A solid mower tyre, 230 mm across and 100 mm wide, is made in two layers because our press cures no wall over 25 mm. This is the inner, softer one; the tread layer, 65 Shore A, is moulded over it later and must itself stay under 25 mm everywhere. The hub inside is 109 mm across at its inner end, with six ribs along it, 9 mm wide there, rounded on top and reaching to a radius of 63.5 mm, which carry 34 N·m into the tyre. It is cast with draft: at the middle of the tyre, 40 mm further out, the hub is 107.9 mm across, and its ribs are 8.2 mm wide and reach to 63.1 mm. Each wheel bears 150 N, at times 300 N, on lawns and stony banks. Yearly need: 16,000.

Both layers must stay under 25 mm, so the core's section is a T that splits the tyre's bulk. A band 60 mm wide and 19 mm thick lies between radii of 74 and 93 mm. It leaves the tread layer 22 mm at the crown, 20 mm at the sides and at most 20.5 mm under the band. A stem 16 mm wide runs from the band down to the hub. Where stem and band meet, the thickest spot is about 23 mm.

Natural rubber of 45 Shore A makes the core the springy part, under a harder tread. It is pressed and fully cured in a shut mould before the tread goes on.

Six grooves in the stem, 8.4 mm wide, go over the hub's ribs with a play of (8.4 - 8.2) / 2 = 0.1 mm a side, and the bore of 108 mm stands 0.05 mm clear of the hub. Both are sized for the middle of the tyre. Sized for the hub's inner end, at 9.2 mm and 109 mm, they would leave 0.5 mm a side and 0.55 mm all round, and the stem would take neither weight nor torque until the tread layer beside it had given. The tread layer's designer is asked to taper that layer's bore and grooves with the hub: 109 mm and 9.2 mm at the hub's inner end, 108 mm and 8.4 mm at the stem, 107 mm and 7.7 mm at the hub's outer end. A straight pin of 109 mm in the tread's mould would stretch the core, and leave the tread layer loose toward the outer end. The torque puts 34 / (6 x 0.059) = 96 N on each rib, shared with the tread layer on both sides of the stem. The band's corners are rounded by 6 and 9 mm.

The part in FreeCAD (millimetres):

```python
"""Tyre core. The solid tyre's soft inner layer, 45 Shore A. It is cured first, and the tread of 65 Shore A over it, since the press cures no wall over 25."""

import FreeCAD as App
import Part
from FreeCAD import Vector
from math import sin, tan

RING_SCREW_R = 59
HUB_SCREWS = 6
HUB_R = 54  # this and the ribs' width are taken at the middle of the tyre, since the hub is cast with draft
HUB_RIB_W = 8.2
XZ = App.Placement(Vector(0, 0, 0), App.Rotation(Vector(1, 0, 0), 90))


def profile(points, plane=App.Placement()):
    """The face inside a list of corners (u, v) or (u, v, radius)."""
    corners, runs = [plane.multVec(Vector(p[0], p[1], 0)) for p in points], []
    for k, p in enumerate(points):
        here, r = corners[k], p[2] if len(p) > 2 else 0
        if not r:
            runs.append([here])
            continue
        back = (corners[k - 1] - here).normalize()
        on = (corners[(k + 1) % len(points)] - here).normalize()
        half = back.getAngle(on) / 2
        middle = (back + on).normalize()
        runs.append([here + back * (r / tan(half)), here + middle * (r / sin(half) - r), here + on * (r / tan(half))])
    edges = []
    for run, following in zip(runs, runs[1:] + runs[:1]):
        if len(run) > 1:
            edges.append(Part.Arc(*run).toShape())
        if (run[-1] - following[0]).Length > 1e-6:
            edges.append(Part.LineSegment(run[-1], following[0]).toShape())
    return Part.Face(Part.Wire(edges))


def turned(points):
    """An outline in (radius, z), revolved about z."""
    return profile(points, XZ).revolve(Vector(0, 0, 0), Vector(0, 0, 1), 360)


def rib_keys(play, z0, z1):
    """The six ribs of the hub, which key the tyre and take the screws."""
    w = HUB_RIB_W / 2 + play
    outline = [(HUB_R - 2.5, -w), (RING_SCREW_R + w, -w, w - 0.5), (RING_SCREW_R + w, w, w - 0.5), (HUB_R - 2.5, w)]
    key = profile(outline).translated(Vector(0, 0, z0)).extrude(Vector(0, 0, z1 - z0))
    return [key.rotated(Vector(0, 0, 0), Vector(0, 0, 1), 360 * k / HUB_SCREWS) for k in range(HUB_SCREWS)]


half = [(HUB_R, 8), (74, 8, 2), (74, 30, 6), (93, 30, 9)]
core = turned([*((r, -z, *blend) for r, z, *blend in half), *reversed(half)])

result = core.cut(rib_keys(0.1, -50, 50))
Part.show(result)
```
